This flange joins a vacuum tube to any CF40 port, and 2,000 are needed a year. Measured from its sealing face, it shares a copper gasket (48.15 mm outside, 2 mm thick) equally with its mate, biting it with a 20 degree edge whose tip lies 0.65 mm deep on 41.9 mm, in a recess of 48.3 to 48.4 mm; the stainless tube, 40 ±0.1 mm outside and 37 mm inside, ends 4.8 mm behind the face and needs a gas-tight joint with no trapped gas. Six M6 or 1/4 inch bolts on 58.7 mm pull 9 to 15 kN each, the rim may be 69.5 to 70 mm across and the back face 12.5 to 13 mm behind the sealing face, service runs from -196 to 300 °C, and helium or a thin pick must reach the gasket's rim from outside when the joint is closed.

The edge must bite copper and the body must weld cleanly, so I turn it from 304L bar. The whole seal is cut in one chucking, which keeps it concentric and leaves only circular tool marks.

A 40.2 mm socket takes the largest tube and ends in a shoulder at 4.8 mm. The bore below is 37 mm, flush with the tube, so one weld from inside closes the joint and the gap outside stays open to air.

The slope ends in a flat 1.55 mm deep, which gives the tool room beside the wall. The bitten gasket lies 1.0 mm deep and never touches it. Two milled slots, 1.5 mm wide and 1.4 mm deep, therefore leave a 0.4 mm high window to the gasket's rim. The 6.6 mm bolt holes straddle them.

I take the full 13 mm of thickness because the bolts bend the ring. Even at 9 kN each it may yield beside the holes, so this needs a test.

CAD program (build123d, mm):

```python
"""Flange. Sealing face on z = 0, socket upward."""

from math import radians, tan
from build123d import *

EDGE_BREAK = 0.2
TUBE_D = 40
TUBE_WALL = 1.5
BORE_D = TUBE_D - 2 * TUBE_WALL
FLANGE_D = 69.5
FLANGE_T = 13
RIM_CHAMFER = 0.5
GROOVE_R = 1.25
GROOVE_DEPTH = 0.3
GROOVE_Z = FLANGE_T / 2
BOLT_CIRCLE = 58.7
BOLT_COUNT = 6
BOLT_START = 180 / BOLT_COUNT  # the holes straddle the leak-test slots
BOLT_HOLE_D = 6.6
HOLE_CHAMFER = 0.3
RECESS_D = 48.3
FLOOR_DEPTH = 1.2
KNIFE_D = 41.9
KNIFE_DEPTH = 0.65
KNIFE_ANGLE = 20
TIP_LAND = 0.1
FLANK_D, SLOPE_D = KNIFE_D - TIP_LAND, KNIFE_D + TIP_LAND  # vacuum side and air side of the tip
TROUGH_DEPTH = 1.55  # the slope ends in a flat as wide as the tool, clear of the gasket
TROUGH_D = SLOPE_D + 2 * (TROUGH_DEPTH - KNIFE_DEPTH) / tan(radians(KNIFE_ANGLE))
ROOT_R = 0.2  # inside corners of trough, floor and socket
SLOT_W = 1.5
SLOT_DEPTH = 1.4  # the bitten gasket lies 1 deep
SOCKET_D = TUBE_D + 0.2  # takes the largest stock tube
SHOULDER_Z = 4.8

rim, bore, socket = FLANGE_D / 2, BORE_D / 2, SOCKET_D / 2
wall, flank, slope, trough = RECESS_D / 2, FLANK_D / 2, SLOPE_D / 2, TROUGH_D / 2
socket_mouth, socket_root = (socket, FLANGE_T), (socket, SHOULDER_Z)
bore_mouth, flank_root = (bore, FLOOR_DEPTH), (flank, FLOOR_DEPTH)
recess_mouth, wall_root = (wall, 0), (wall, TROUGH_DEPTH)
with BuildPart() as flange:
    with BuildSketch(Plane.XZ):
        Polygon(recess_mouth, (rim, 0), (rim, FLANGE_T), socket_mouth, socket_root, (bore, SHOULDER_Z),
                bore_mouth, flank_root, (flank, KNIFE_DEPTH), (slope, KNIFE_DEPTH), (trough, TROUGH_DEPTH),
                wall_root, align=None)
        chamfer(vertices().group_by(Axis.X)[-1], RIM_CHAMFER)
        for mouth in (socket_mouth, bore_mouth, recess_mouth):
            chamfer(vertices().sort_by_distance(mouth)[0], EDGE_BREAK)
        for root in (socket_root, flank_root, wall_root):
            fillet(vertices().sort_by_distance(root)[0], ROOT_R)
        with Locations((rim - GROOVE_DEPTH + GROOVE_R, GROOVE_Z)):
            Circle(GROOVE_R, mode=Mode.SUBTRACT)
    revolve(axis=Axis.Z)

    # Bolt holes, chamfered at both mouths
    with PolarLocations(BOLT_CIRCLE / 2, BOLT_COUNT, BOLT_START):
        Hole(BOLT_HOLE_D / 2)
    chamfer(edges(Select.LAST).filter_by(GeomType.CIRCLE), HOLE_CHAMFER)

    # Leak-test slots with broken edges
    with BuildSketch(Plane.YZ.offset(trough)):
        Rectangle(SLOT_W, 2 * SLOT_DEPTH)
        RegularPolygon(SLOT_W / 2 + EDGE_BREAK, 4)
    slot = extrude(amount=rim - trough, mode=Mode.SUBTRACT)
    mirror(slot, Plane.YZ, mode=Mode.SUBTRACT)

result = flange.part
```
